The rear half of a mobile robot's outer shell slides on from behind and is what people see, touch and wipe. Positions are from the floor point between the drive wheels: x forward, y left, z up.

- Frame sides at y = ±237.5, with 1 mm nut heads. M5 screws at x = −129 and −223, z = 122.5.
- Side panels end at x = −93.2; the deck's underside is at z = 326.
- A bumper, top at z = 92, runs round the rear from x = −155. Its rubber stands out past the shell and is pushed on after it.
- Each flank: an oval stop-button recess, 80 × 60, at (−195, z 224.5); a light at (−174, z 293) with M4 screws 115 apart and a plug behind.
- Rear face: a 116 × 56 charging face at z = 214, with M4 threads at ±66 and ±22 round its centre; an oval 230 × 60 opening at z = 285; an antenna's M16 stud at y = −160, z = 285.
- 200 a year.

At 200 a year a laser-cut sheet needs no mould, and all its openings come in the same cut. The skin is 1.5 mm DC01 steel, which rolls cleanly and takes powder coat well.

- One strip wraps both flanks and the rear, with 50 mm corners, so there is no seam at the back. Its flanks are 480 mm apart outside, which puts their inner faces on the frame's nut heads.
- It starts at x = −94 and leaves a 0.8 mm seam to the side panels.
- It reaches down to z = 72. Behind x = −134 it is cut away up to z = 93, which clears the bumper by 1 mm.
- The M5 screws get 6.5 mm holes, so the seams can be set on a welded frame.
- The charging window has 1.5 mm of play all round, because the charging face is fixed to the inside of the robot.
- Each light has a 14 mm plug hole and two holes for press-in nuts.

CAD program (FreeCAD, mm):

```python
"""Rear skin."""

import FreeCAD as App
import Part
from FreeCAD import Vector

SIDES = (1, -1)  # left then right, or front then rear
CLINCH_HOLE = {4: 5.4, 5: 6.4}
WIDTH = 514
HEIGHT = 330
NOSE_X, FLANK_Y, CORNER_R, SKIN = 342.5, 240, 50, 1.5
DECK_T = 4
SHELL_TOP, SKIRT_Z = HEIGHT - DECK_T, 72
SEAM_X, NOTCH_X, NOTCH_Z = 94, 134, 93  # the shells end at the seam and are cut away over the bumpers
SHELL_SCREW_X = (129, 223)
LOW_SCREW_Z = 122.5
SKIN_HOLE = 6.5  # wide round the M5 screws, so that the seams can be set on a welded frame
STOP_X = -195
STOP_Z = 224.5
CUP_L = 80
CUP_H = 60
LIGHT_X = -174
LIGHT_Z = 293
LIGHT_PITCH = 115
LIGHT_PLUG_HOLE = 14
REAR_Z = 285
SERVICE_CUP_L = 230
SERVICE_HOLE = 16.2
ANTENNA_Y = -160
DOCK_Z = 214
DOCK_FACE = (116, 56)
DOCK_R = 6
DOCK_SCREWS, DOCK_PLAY, DOCK_SKIN_HOLE = [(u * 66, v * 22) for u in SIDES for v in SIDES], 1.5, 5.5

X, Y, Z = Vector(1, 0, 0), Vector(0, 1, 0), Vector(0, 0, 1)
TAIL_START, TAIL_DEPTH = -NOSE_X - SKIN, 4 * SKIN  # cutters reach past both faces of the tail


def rounded_block(inset):
    """The block from the seam to the tail, with its two upright tail corners rounded."""
    x, y = NOSE_X - inset, FLANK_Y - inset
    block = Part.makeBox(x - SEAM_X, 2 * y, SHELL_TOP - SKIRT_Z, Vector(-x, -y, SKIRT_Z))
    corners = [e for e in block.Edges if e.CenterOfMass.x < -x + 1 and abs(e.CenterOfMass.y) > 1]
    return block.makeFillet(CORNER_R - inset, corners)


def slot(centre, along, length, height, depth):
    """A slot of overall length and height, upright on its centre and extruded by the vector depth."""
    a = along * ((length - height) / 2)
    end = along * (length / 2)
    up = Z * (height / 2)
    edges = [
        Part.LineSegment(centre - a - up, centre + a - up).toShape(),
        Part.Arc(centre + a - up, centre + end, centre + a + up).toShape(),
        Part.LineSegment(centre + a + up, centre - a + up).toShape(),
        Part.Arc(centre - a + up, centre - end, centre - a - up).toShape(),
    ]
    return Part.Face(Part.Wire(edges)).extrude(depth)


def flank_hole(x, z, diameter):
    """A hole through both flanks."""
    return Part.makeCylinder(diameter / 2, WIDTH, Vector(x, -WIDTH / 2, z), Y)


def tail_hole(y, z, diameter):
    """A hole through the tail."""
    return Part.makeCylinder(diameter / 2, TAIL_DEPTH, Vector(TAIL_START, y, z), X)


skin = rounded_block(0).cut(rounded_block(SKIN))
skin = skin.cut(Part.makeBox(NOSE_X, WIDTH, NOTCH_Z - SKIRT_Z, Vector(-NOTCH_X - NOSE_X, -WIDTH / 2, SKIRT_Z)))

cutters = [flank_hole(-x, LOW_SCREW_Z, SKIN_HOLE) for x in SHELL_SCREW_X]
cutters.append(slot(Vector(STOP_X, -WIDTH / 2, STOP_Z), X, CUP_L, CUP_H, Y * WIDTH))
cutters.append(flank_hole(LIGHT_X, LIGHT_Z, LIGHT_PLUG_HOLE))
cutters += [flank_hole(LIGHT_X + s * LIGHT_PITCH / 2, LIGHT_Z, CLINCH_HOLE[4]) for s in SIDES]

# window for the charging block
window_w, window_h = [size + 2 * DOCK_PLAY for size in DOCK_FACE]
window = Part.makeBox(TAIL_DEPTH, window_w, window_h, Vector(TAIL_START, -window_w / 2, DOCK_Z - window_h / 2))
corners = [e for e in window.Edges if abs(e.Vertexes[0].X - e.Vertexes[1].X) > SKIN]
cutters.append(window.makeFillet(DOCK_R + DOCK_PLAY, corners))
cutters += [tail_hole(y, DOCK_Z + z, DOCK_SKIN_HOLE) for y, z in DOCK_SCREWS]

# mouth of the service cup
cutters.append(slot(Vector(TAIL_START, 0, REAR_Z), Y, SERVICE_CUP_L, CUP_H, X * TAIL_DEPTH))
cutters.append(tail_hole(ANTENNA_Y, REAR_Z, SERVICE_HOLE))

for cutter in cutters:
    skin = skin.cut(cutter)

result = skin.removeSplitter()
Part.show(result)
```
